Where a drone's arm folds, its leads pass through a window in an aluminium hinge block and turn off round the arm's hub, to the left in half of the blocks and to the right in the others. As the arm swings through up to 125°, up to 22 mm of them slides through the window. The piece wanted here protects them from the metal edges. The window is 10.4 mm wide and 14 mm high with 5 mm corner radii, and runs 8 mm from the block's back to a face that the arm strikes, which nothing may pass. Through it goes a band of leads stacked one over the other: three of 2.2 mm and some thinner ones, about 9.6 mm high in all. The hinge is open to dust and dew. Yearly need: 400.

The leads must slide and bend without meeting a sharp edge, so the shape inside matters more than strength. PA12 is slippery enough and insulates. Powder printing makes the curved inside without a tool, and tumbling smooths it.

A sleeve fits the window with 0.15 mm clearance all round. It ends 0.2 mm short of the face that the arm strikes. A 1 mm flange at the back, 1.2 mm larger than the window all round, sets the depth and gives a surface to bond.

Inside, two cheeks of 6 mm radius bulge towards each other. They leave 5.8 mm at the narrowest point, so a 2.2 mm lead has room to shift, and they bend it round 2.7 times its own diameter whichever way the leads turn off. The opening is 12 mm high, enough for the 9.6 mm band. The inner edges at both ends are rounded by 0.4 mm all the way round. At the arm's end the cheeks stop 0.15 mm short of the sleeve's end and run out into this rounding. Cheeks of the sleeve's full length would fill it and leave a plain corner of 132°, about 6.4 mm high, on each side, level with the three thick leads.

CAD program (FreeCAD, mm):

```python
"""Hinge grommet. Lines the window of the hinge block (the clevis) to 0.2 short of the stop face.
The origin is on the hinge pin's axis, at the block's underside; X points from the window to the pin, Z up."""

import FreeCAD as App
import Part
from FreeCAD import Vector

JAW_T = 3
JAW_GAP = 21
CLEVIS_H = JAW_GAP + 2 * JAW_T
STOP_U = 12.5
BACK_U = 20.5
BACK_MID = -(STOP_U + BACK_U) / 2
WIRE_WINDOW = (10.4, 14, 5)  # width, height, corner
LINER_WALL, CHEEK_R, CHEEK_GAP = 1, 6, 5.8  # in the window, the leads slide between two round cheeks
SIDES = (1, -1)

(wide, high, corner), reach = WIRE_WINDOW, BACK_U - STOP_U - 0.2


def oval(grow, start, length):
    """The window's outline, grown all round, as a solid along X."""
    w, h = wide + 2 * grow, high + 2 * grow
    box = Part.makeBox(length, w, h, Vector(start - BACK_U, -w / 2, (CLEVIS_H - h) / 2))
    along_x = [e for e in box.Edges if abs(e.Vertexes[0].X - e.Vertexes[-1].X) > 1e-6]
    return box.makeFillet(corner + grow, along_x)


def on_bore_rim(edge):
    """Whether an edge runs round the bore at one of its ends."""
    y_max = wide / 2 - LINER_WALL + 0.01
    z_max = high / 2 - LINER_WALL + 0.01
    return (abs(edge.Vertexes[0].X - edge.Vertexes[-1].X) < 1e-6
            and all(abs(v.Y) < y_max and abs(v.Z - CLEVIS_H / 2) < z_max for v in edge.Vertexes))


# short of the arm's end, so that they don't fill its rounding
cheek_limit = oval(-LINER_WALL / 2, 0, reach - 0.15)
cheeks = [
    Part.makeCylinder(CHEEK_R, CLEVIS_H, Vector(BACK_MID - 0.2, s * (CHEEK_GAP / 2 + CHEEK_R), 0)).common(cheek_limit)
    for s in SIDES
]

grommet = oval(1.2, -1, 1).fuse(oval(-0.15, 0, reach))
grommet = grommet.cut(oval(-LINER_WALL, -1, reach + 1)).removeSplitter()
grommet = grommet.makeFillet(0.4, [e for e in grommet.Edges if on_bore_rim(e)])
grommet = grommet.fuse(cheeks).removeSplitter()

result = grommet
Part.show(result)
```
